This link joins a corkscrew's handle to the bottle for the first lift, and it also lifts crown caps (32 mm across, 6 mm high) with the tool folded. Datum: the main pivot; distances run toward the tail, and up, away from the handle.

It straddles the handle's 7.1 mm head with a friction washer, 0.5 mm when squeezed, on each side. It turns 179° on the handle, and its web must let the head pass. With the link folded, a 1.5 mm knife opens 180° on the same rivet and must pass the web too. Rivets of 2.8 mm pass at the datum and at 32 mm, 5.4 mm up. On the second turns a lower link, 7.8 mm wide over its ears. It swings 40° outward; 7.5° inward its bridge must come to rest flat against this link's web, 9 mm above the datum, on the datum's side of the hinge.

The bottle's rim (bore 18.5 mm, 27 to 30 mm across) bears 28.3 mm from the datum with 400 N, 530 N at overload. In the second lift it bears as hard on the lower link, 25.3 mm beyond the hinge. The closed tool may be 15 mm thick. Hands are wet. Yearly need: 300,000.

A folded channel gives two cheeks for the rivets and a web for the stop in one piece. I use 1.2 mm 420 stainless, hardened to 48 HRC and polished. At 530 N the main rivet's holes bear 530 / (2 × 1.2 × 2.8) = 79 MPa, and the hinge's about half as much again, because the stop loads them too.

The channel is 8.1 mm wide inside, for head and washers, and 10.5 mm outside. Its folds have a 1.8 mm inside radius. Both pairs of 2.9 mm holes are pierced after folding, so they line up.

The web's underside lies 9 mm up, where the bridge lands. The web ends 0.6 mm short of the hinge, and only the ears go on, so the lower link can swing out between them. Each cheek has a step 6.5 mm deep, more than the widest lip, (30 − 18.5) / 2 = 5.75 mm.

For caps, a notch through web and cheeks leaves a short web at the head end to go under the skirt. The notch's long sloping edges bear on the cap's top.

CAD program (OpenSCAD, mm):

```openscad
// Upper link. The origin is the main pivot and z runs up; x runs toward the head, so places toward the tail are negative.

$fn = 96;
eps = 0.01;

MAIN = [0, 0];
KNEE = [-32, 5.4];
HOLE_D = 2.9;
WASHER_GAP = 0.5;  // squeezed to this, the washers hold the fulcrum where it is put
LEAST_BEND = 1.5;  // inside radius of the folds in soft 420 sheet, in thicknesses
HANDLE_T = 1.5;
SLOT_W = 4.1;
HEAD_W = SLOT_W + 2 * HANDLE_T;
LINK_T = 1.2;
LINK_BEND_R = LEAST_BEND * LINK_T;
FORK_W = HEAD_W + 2 * WASHER_GAP;
LINK_W = FORK_W + 2 * LINK_T;
UPPER_TOP = 10.2;
FIRST_STEP = -28.3;
EAR_Z = 2.4;

// corners are [x, y, radius]
CHEEK = [[2.4, 11, 0], [2.4, 9.8, 0], [8.5, 3.4, 10], [6.3, -6.4, 9], [-1.6, -11.3, 7], [-17.7, -0.6, 21]];
UPPER_EAR = [[FIRST_STEP, -4.4, 0.6], [FIRST_STEP, EAR_Z, 0.6], [-35.5, EAR_Z, 2.3], [-35.5, 7.4, 3.5], [-32.2, 9.8, 0], [-32.2, 11, 0]];
CAP_NOTCH = [[-22.5, 11, 0], [-22.5, 9.8, 0], [-21.9, 8.9, 0.6],  // steeper through the web, so that no feather edge is left
             [-8.2, 0.3, 3], [-4.1, 5.4, 4], [-5.3, 8.7, 1.5], [-6.4, 9.6, 0], [-6.4, 11, 0]];  // for a 26 mm crown cap
HOOK_RELIEF = [[-2.2, FORK_W / 2 - 0.1, 0.6], [5, FORK_W / 2 - 0.1, 0]];  // the head and the open knife pass
KNEE_WEB_END = -31.4;

function unit(v) = v / norm(v);
function point(corner) = [corner[0], corner[1]];

// The points of a closed outline through corners [x, y, radius].
function outline(corners) = [
    for (i = [0 : len(corners) - 1])
        let (
            n = len(corners),
            corner = point(corners[i]),
            radius = corners[i][2],
            back = unit(point(corners[(i + n - 1) % n]) - corner),
            ahead = unit(point(corners[(i + 1) % n]) - corner),
            half = acos(back * ahead) / 2,
            inward = unit(back + ahead),
            centre = corner + inward * radius / sin(half),
            middle = atan2(-inward[1], -inward[0]),
            sweep = -sign(cross(back, ahead)) * (180 - 2 * half),
            steps = $fn / 4
        )
        each (radius == 0
            ? [corner]
            : [for (k = [0 : steps])
                let (a = middle + sweep * (k / steps - 0.5))
                centre + radius * [cos(a), sin(a)]])
];

function mirrored(side) = concat(
    side,
    [for (i = [len(side) - 1 : -1 : 0]) [side[i][0], -side[i][1], side[i][2]]]
);

module upper_form(wall = 0) {
    r = LINK_BEND_R + LINK_T - wall;
    translate([0, 0, UPPER_TOP - wall - 35 / 2])
        hull()
            for (y = [-1, 1], z = [-1, 1])
                translate([0, y * (LINK_W / 2 - wall - r), z * (35 / 2 - r)])
                    rotate([0, 90, 0])
                        cylinder(r = r, h = 80 + wall, center = true);
}

module link() {
    difference() {
        intersection() {
            difference() {
                upper_form();
                upper_form(LINK_T);
            }
            rotate([90, 0, 0])
                linear_extrude(height = 2 * LINK_W, center = true)
                    polygon(outline(concat(CHEEK, UPPER_EAR, CAP_NOTCH)));
        }

        // room between the ears for the lower link to swing
        translate([KNEE_WEB_END - 5, -FORK_W / 2, -3 * UPPER_TOP / 2])
            cube([5, FORK_W, 3 * UPPER_TOP]);

        linear_extrude(height = 2 * (UPPER_TOP + eps), center = true)
            polygon(outline(mirrored(HOOK_RELIEF)));

        for (p = [MAIN, KNEE])
            translate([p[0], 0, p[1]])
                rotate([90, 0, 0])
                    cylinder(d = HOLE_D, h = 2 * LINK_W, center = true);
    }
}

link();
```
